- Job: make up the wheels of a small indoor toy car. The child puts each wheel together by hand, without glue.
- The parts must arrive flat. The car's body is cut from a printed sheet of 0.6 mm card, and more than half of that sheet is left over.
- Axle centre: 12.25 mm above the floor.
- Room along the axle for one wheel: 3.6 mm, between a backing washer and a cap 10.5 mm across.
- The hub's cross turns the wheel. It is 7.68 mm over the arms at its inner end and 7.60 at the outer. Its arms narrow from 1.23 to 1.15 mm and its round core from 3.48 to 3.40.
- Load: up to 41 N on one wheel, and 4 mN m of torque.
- Four wheels a car, 10,000 cars a year.

Using the sheet that is already being printed saves a mould, and flat discs add nothing to the pack. Six layers of 0.6 mm card fill the 3.6 mm of room, so each wheel is six equal discs and a year needs 240,000. All are die-cut with the sheet.

The diameter is 24.5 mm, twice the axle's height. The hole copies the cross at its thick end: 7.68 mm over the arms, arms 1.23 mm wide, core 3.48 mm. Every disc therefore slides on with at most 0.08 mm of slack and seats fully at the inner end.

Torque passes through four arms in each of six layers, so the card's edges are hardly loaded. The 10.5 mm cap reaches past the hole and keeps the stack together.

The model, in build123d:

```python
"""Wheel disc."""

from build123d import *

WHEEL_D = 24.5
CROSS_SPAN = 7.6
CROSS_ARM = 1.15
CROSS_CORE = 3.4
CROSS_DRAFT = 0.08  # so much thicker at its root; the cap's seat has none
CARD = 0.6


def cross(span, grow=0.0, z=0.0):
    """The four-armed section that keys wheel discs and cap to a hub."""
    with BuildSketch(Plane.XY.offset(z)) as section:
        Rectangle(span, CROSS_ARM + grow)
        Rectangle(CROSS_ARM + grow, span)
        Circle((CROSS_CORE + grow) / 2)
        fillet(section.vertices().filter_by(lambda v: Vector(v).length < CROSS_CORE * 0.6 and abs(v.X * v.Y) > 0.1), 0.8 - grow / 2)
        fillet(section.vertices().filter_by(lambda v: Vector(v).length > span / 2), 0.3 + grow / 2)
    return section.sketch


d = WHEEL_D

with BuildPart() as disc:
    with BuildSketch():
        Circle(d / 2)
        add(cross(CROSS_SPAN + CROSS_DRAFT, CROSS_DRAFT), mode=Mode.SUBTRACT)
    extrude(amount=CARD)

result = disc.part
```
